The receiver of a small toy quadcopter works at 2.4 GHz and needs an aerial, 200,000 a year. It stands in a 0.7 mm plated hole near the edge of a 1 mm thick circuit board and is soldered there. Taking the hole's centre on the board's top as datum, there is free room up to 8 mm high and 28 mm along one level direction, under a thin plastic canopy; connectors and screw heads up to 1.6 mm tall lie under or beside that path. It carries no load but its own weight and the shocks of rough landings, and it should keep its shape without a holder.

A quarter wave at 2.44 GHz is 300 / 2.44 / 4 = 30.7 mm. Standing upright, such a wire would not fit under the 8 mm limit, so it rises 6 mm and then runs level for 26 mm. Round the bend that makes 31.4 mm above the board, 2 % over; the range has to be tested.

Bare copper wire solders directly and needs no connector. At 0.6 mm it enters the 0.7 mm hole freely and holds itself up. The single bend has a radius of 1.5 mm on the wire's centre line, so it is cut and bent once. The foot passes through the board and stands 0.5 mm out below, for the solder. The level run stays well above the screw heads and connectors.

The model, in CadQuery:

```python
"""Aerial. Bare wire, soldered through the board; z = 0 is the board's top."""

import cadquery as cq

BOARD_T = 1
AERIAL_D = 0.6
AERIAL_BEND = 1.5
AERIAL_RISE = 6
AERIAL_RUN = 26
AERIAL_TAIL = 0.5

path = (
    cq.Workplane("XZ")
    .moveTo(0, -BOARD_T - AERIAL_TAIL)
    .lineTo(0, AERIAL_RISE - AERIAL_BEND)
    .tangentArcPoint((AERIAL_BEND, AERIAL_RISE), relative=False)
    .lineTo(AERIAL_RUN, AERIAL_RISE)
)

aerial = (
    cq.Workplane("XY", origin=(0, 0, -BOARD_T - AERIAL_TAIL))
    .circle(AERIAL_D / 2)
    .sweep(path)
)

result = aerial
```
